Sixty tails a year are needed to close the rear of a small quadcopter's body and house its video transmitter. Take the joint face, the centre line and the top of the body's inner tray as datums; the body is 45 mm wide and 46 high there, 2.4 of it below the tray's top, with 1.8 mm walls. Two M3 screws rise through the tray 19 mm ahead of the joint, 7 mm to each side, and the body's upper deck, flat underneath, 40.6 mm up, and 1.8 mm thick at its end, runs on 19 mm over the tail. Inside go a 27 mm square transmitter with M2 holes on a 20 mm square and a 25 mm fan in front of it; their warm air must get out. The stern carries an antenna jack with two screws 12.2 mm apart. Two 2 mm decorative fins rise outward at 45° from lines 18 mm to each side and 37.5 mm up, between 35 and 67 mm behind the joint.

So many mounts inside a closed, tapering shell call for printing at this volume. I use sintered PA12 with 1.8 mm walls. The powder stays packed round the part until the build has cooled, and is then blown out through the open end and the air openings.

A lip enters the body below the deck, and the tail's roof is cut back under the overlapping deck with 0.3 mm play. A 7 mm thick tab reaches forward over the tray and holds the two M3 inserts.

The transmitter screws to four bosses on a cross wall. A 21 mm hole through that wall lets the fan's air pass on to three slots, 24 x 3 mm, in the underside.

The fins carry no load, so glue is enough. Each stands in a 2.4 mm slot between ribs that back up the thin skin. Behind the antenna jack the stern is thickened to 6.5 mm, to give its tapping screws something to bite.

The model, in CadQuery:

```python
"""Tail. x runs aft, with the joint face at x = 111; z runs up, with the tray's top at z = 111; the centre line is at y = 0."""

from math import cos, radians, sin
import cadquery as cq

WALL = 1.8  # printed shells
GAP, PUSH = 0.3, 0.2  # play on each side of printed pieces that slide, and that are pushed together
FAR = 300  # reach of cutting bodies
CROWN_X, TAIL_X, LAP_X, STERN_X, SHELF_X = 78, 111, 130, 185, 193
HALF, KEEL_Z, EDGE_Z, BEVEL = 25, 101, 157, 29
CROWN_Z = 157.5
SHELF_TOP, SHELF_Z = 148.5, 143.3
UNDERSIDE = [(STERN_X, 132), (181, 121), (149, 121), (127, 118), (98, KEEL_Z), (CROWN_X, KEEL_Z)]
PLAN = [(CROWN_X, HALF), (86, HALF), (TAIL_X, 22.5), (142, 19.5), (180, 17.5), (SHELF_X, 8)]
STERN_FACET = [(149, 19, 121), (165, 18.3, 146), (181, 9, 121)]
FIN_Y, FIN_Z, FIN_TILT, FIN_T = 18, 148.5, 45, 2
FIN_START, FIN_END = 146, 178  # x of the fin's root
FIN_ROOT = -4.5  # span at the bottom of the slot
SMA_Z = 138.7
PILOT_D = 1.7
TRAY_Z = 111
TAIL_HOLES = [(92, 7), (92, -7)]
LIP_L, LIP_T, TAB_T = 6, 1.2, 7
VIDEO_AT = (132.2, 0, 136)
VIDEO_PITCH = 20
SMA_PITCH = 12.2
GPS_X = 91


def block(x, y, z):
    """A box between two values on each axis, the lower one first."""
    return (
        cq.Workplane(origin=(x[0], y[0], z[0]))
        .box(x[1] - x[0], y[1] - y[0], z[1] - z[0], centered=False)
    )


def deck(x):
    """Height of the straight piece of the spine at x."""
    return CROWN_Z + (x - CROWN_X) * (SHELF_TOP - CROWN_Z) / (SHELF_X - CROWN_X)


def hull(inset=0):
    """The hull from the end of the crown aft, as one body; with an inset, the room inside."""
    profile = (
        cq.Workplane("XZ")
        .polyline([(CROWN_X, CROWN_Z), (SHELF_X, SHELF_TOP), (SHELF_X, SHELF_Z), (STERN_X, SHELF_Z)] + UNDERSIDE)
        .close()
    )
    plan = cq.Workplane("XY").polyline(PLAN + [(x, -y) for x, y in reversed(PLAN)]).close()
    if inset:
        profile = profile.offset2D(-inset, "intersection")
        plan = plan.offset2D(-inset, "intersection")
    shape = profile.extrude(FAR, both=True).intersect(plan.extrude(FAR, both=True))

    bevel = (
        cq.Workplane(cq.Plane((0, HALF, EDGE_Z), (1, 0, 0), (0, sin(radians(BEVEL)), cos(radians(BEVEL)))))
        .workplane(offset=-inset)
        .rect(2 * FAR, 2 * FAR)
        .extrude(FAR)
    )
    a, b, c = [cq.Vector(*corner) for corner in STERN_FACET]
    stern = (
        cq.Workplane(cq.Plane(a, b - a, (b - a).cross(c - a)))
        .workplane(offset=-inset)
        .rect(2 * FAR, 2 * FAR)
        .extrude(FAR)
        .intersect(block((TAIL_X, FAR), (0, FAR), (0, FAR if inset else SHELF_Z)))
    )
    for cutter in (bevel, stern):
        shape = shape.cut(cutter).cut(cutter.mirror("XZ"))
    return shape


def lip(body, room):
    """The locating lip of the tail: it reaches from the seam into the fuselage."""
    seam = room.intersect(block((TAIL_X, FAR), (-FAR, FAR), (0, FAR))).faces("<X").val().outerWire()
    outer = (
        cq.Workplane("YZ", origin=(TAIL_X, 0, 0))
        .add(seam)
        .toPending()
        .offset2D(-GAP, "intersection")
        .extrude(-LIP_L)
        .faces("<X")
        .edges()
        .chamfer(0.4)
    )
    inner = (
        cq.Workplane("YZ", origin=(TAIL_X, 0, 0))
        .add(seam)
        .toPending()
        .offset2D(-GAP - LIP_T, "intersection")
        .extrude(2 * LIP_L, both=True)
    )
    return body.intersect(block((TAIL_X, TAIL_X + 3), (-FAR, FAR), (0, FAR))).union(outer).cut(inner)


def fin_block(x, span, thickness):
    """A box in the frame of the right fin, and its twin on the left."""
    return (
        block(x, span, thickness)
        .rotate((0, 0, 0), (1, 0, 0), FIN_TILT)
        .translate((0, FIN_Y, FIN_Z))
        .mirror("XZ", union=True)
    )


body = hull()
room = hull(WALL)

tail = (
    body.intersect(block((TAIL_X, FAR), (-FAR, FAR), (0, FAR)))
    .cut(room)
    .union(lip(body, room).intersect(block((0, FAR), (-FAR, FAR), (0, deck(GPS_X) - 6.5))))
)

# where the fuselage's deck runs on over the tail
tail = tail.cut(block((TAIL_X - LIP_L, LAP_X + GAP), (-FAR, FAR), (deck(LAP_X) - WALL - GAP, FAR)))

# tab under the tray
tail = tail.union(
    body.intersect(block((TAIL_HOLES[0][0] - 5, TAIL_X + 14), (-12, 12), (TRAY_Z, TRAY_Z + TAB_T)))
).cut(cq.Workplane("XY", origin=(0, 0, TRAY_Z)).pushPoints(TAIL_HOLES).circle(4 / 2).extrude(TAB_T))

# bulkhead for the video transmitter and its fan
video = cq.Workplane("YZ", origin=VIDEO_AT)
tail = (
    tail.union(body.intersect(block((VIDEO_AT[0] + 4, VIDEO_AT[0] + 4 + WALL), (-FAR, FAR), (0, FAR))))
    .union(video.rarray(VIDEO_PITCH, VIDEO_PITCH, 2, 2).circle(6 / 2).extrude(4 + WALL))
    .cut(video.rarray(VIDEO_PITCH, VIDEO_PITCH, 2, 2).circle(3 / 2).extrude(7))
    .cut(video.circle((VIDEO_PITCH + 1) / 2).extrude(7))
)

# fin slots
tail = tail.union(
    body.intersect(
        fin_block((FIN_START - 2, FIN_END + 2), (FIN_ROOT - 2, 10), (-FIN_T / 2 - 2, FIN_T / 2 + 2))
    )
).cut(fin_block((FIN_START - GAP, FIN_END + GAP), (FIN_ROOT, 20), (-FIN_T / 2 - PUSH, FIN_T / 2 + PUSH)))

# SMA seat
sma = cq.Workplane("YZ", origin=(STERN_X, 0, SMA_Z))
tail = (
    tail.union(body.intersect(block((STERN_X - 6.5, STERN_X), (-9, 9), (SMA_Z - 4, SMA_Z + 5))))
    .cut(sma.circle(4.4 / 2).extrude(-8))
    .cut(sma.pushPoints([(SMA_PITCH / 2, 0), (-SMA_PITCH / 2, 0)]).circle(PILOT_D / 2).extrude(-8))
)

# air outlets
tail = tail.cut(
    cq.Workplane("XY", origin=(163, 0, UNDERSIDE[1][1] - 1))
    .pushPoints([(0, -5.5), (0, 0), (0, 5.5)])
    .slot2D(24, 3)
    .extrude(2 * WALL)
)

result = tail
```
